Carrying the three rollers of a peristaltic pump, this shaft turns at up to 400 rpm under a steady sideways push of up to 100 N from the tube, and a jam can load it with the motor's full 1.9 N m. From the head's front face, two 10 x 19 x 5 mm bearings with inner rings 12.9 mm across lie at 7 to 12 and 43 to 48 mm, and two discs, 3 mm thick with 12.5 mm bores, must stand with their inner faces at 19.5 and 39.5 mm; between them the rollers come within 11 mm of the axis. The rear end drives through a hard rubber boot, with a 9.4 x 2.8 mm opening, in a 5 mm coupling slot that runs from 60.5 to 68 mm, and the head must slide off it forwards. The front end may not pass the front face; 2,000 shafts are needed yearly.

Everything on this shaft is round and in line, so I turn it from stainless 303 and mill only the ends. The middle is 13.4 mm across and 20 mm long. Its two shoulders set the distance between the discs, which press onto seats of 12.53 mm. The same seats end in shoulders for the bearings, and stay inside the 12.9 mm inner rings, so they don't rub on anything that stands still.

The tube always pushes from one side while the shaft turns, so the inner rings would creep if they were loose. The journals are 10.005 mm for a light press.

At the rear a tang 3 mm thick and 7 mm long fills the boot and ends 1 mm short of the slot's floor. In a jam it sees 1,900 / (0.27 x 10 x 3²) = 78 MPa in shear. At 2 mm thick it would see over 160 MPa and twist. The front end has a slot 3.5 mm wide and 5 mm deep.

The part in OpenSCAD (millimetres):

```openscad
// Rotor shaft.

$fn = 96;

BASE_D = 43;
DISC_SEAT = 12.5;
SPAN = [19.5, 39.5];
MAIN = [10, 19, 5];
FRONT_BEARING = 7;
SHAFT_ENDS = [1, 67];
SHAFT_WAIST = 13.4;
TANG = 3;
TANG_L = 7;
SLOT = 3.5;
FRONT_SLOT = 5;
TIGHT = 0.03;
NIP = 0.005;
eps = 0.01;

first = SHAFT_ENDS[0];
last = SHAFT_ENDS[1];

// A round piece from its outline of [diameter, z].
module turned(outline) {
    rotate_extrude()
        polygon([for (p = outline) [p[0] / 2, p[1]]]);
}

function shaft_outline() =
    let (
        journal = MAIN[0] + NIP,
        seat = DISC_SEAT + TIGHT,
        shoulder = FRONT_BEARING + MAIN[2]
    )
    [
        [journal - 1, first],
        [journal, first + 0.5],
        [journal, shoulder],
        [seat - 0.4, shoulder],
        [seat, shoulder + 0.2],
        [seat, SPAN[0]],
        [SHAFT_WAIST, SPAN[0]],
        [SHAFT_WAIST, SPAN[1]],
        [seat, SPAN[1]],
        [seat, BASE_D - 0.2],
        [seat - 0.4, BASE_D],
        [journal, BASE_D],
        [journal, last - 0.5],
        [journal - 1, last]
    ];

module shaft() {
    difference() {
        turned(concat([[0, first]], shaft_outline(), [[0, last]]));

        // slot in the front end
        translate([-SHAFT_WAIST / 2, -SLOT / 2, first - eps])
            cube([SHAFT_WAIST, SLOT, FRONT_SLOT + eps]);

        for (s = [-1, 1])
            translate([0, s * (TANG + MAIN[0]) / 2, last - TANG_L])
                translate([-SHAFT_WAIST / 2, -MAIN[0] / 2, 0])
                    cube([SHAFT_WAIST, MAIN[0], TANG_L + eps]);
    }
}

shaft();
```
